To protect a compass in the post, a sleeve round its pivot is pushed up to clamp the needle. Your part passes the push from a screw to that sleeve, and drops back when the screw is released.

Datum: bowl axis, at the level of a shelf that runs from radius 12 to 18. The shelf has M1.6 holes at (-15.5, ±3). The screw's tip, at (-4.5, 0), rises from 0 to 0.8. The sleeve stands on your part around a 1.2 mm stem at (0, 0); its foot is 3.0 across. It must rise 1.1 and then press with 0.5 to 2 N.

There is a fixed collar up to 0.3 below the datum, and a card 1.4 above it with a 5 mm centre hole. Keep it non-magnetic, with no bending or setting by hand. 1,500 a year.

One flat leaf does the job: fixed at the shelf, pushed part-way along, lifting at its end. From the edge of the screw heads to the push is 9.4 mm, and the sleeve is 4.5 further on. A plain strip pushed up 0.8 would rise 0.8 x (1 + 1.5 x 4.5 / 9.4), about 1.37 mm. The 1.1 needed is covered, and the rest becomes clamping force, an estimated 1.3 N.

Phosphor bronze strip is springy and non-magnetic. At 0.2 mm the bending stress at the root is about 300 MPa before the needle is clamped; thicker strip would raise it in proportion. Pan heads of 1.0 also fit under the card.

The leaf narrows from about 10 mm at the screws to 4 at the tip, which can enter the card's hole. A 2 mm eye clears the stem as the leaf slopes. It is laser cut and stays flat, so there is nothing to form.

The model, in CadQuery:

```python
"""Lifter."""

import cadquery as cq

CLEAR = {1.6: 1.8, 2: 2.2}  # clearance holes for metric screws, by thread diameter
SMALL_SCREW = 1.6
LIFTER_T, LIFTER_R, LIFTER_EYE = 0.2, 2, 2
LIFTER_SCREWS = [(-15.5, -3), (-15.5, 3)]

lifter = (
    cq.Workplane("XY")
    .polyline([(0, 0), *LIFTER_SCREWS[::-1]])
    .close()
    .offset2D(LIFTER_R)
    .extrude(LIFTER_T)
    .faces(">Z")
    .workplane(origin=(0, 0, 0))
    .hole(LIFTER_EYE)
    .pushPoints(LIFTER_SCREWS)
    .hole(CLEAR[SMALL_SCREW])
)

result = lifter
```
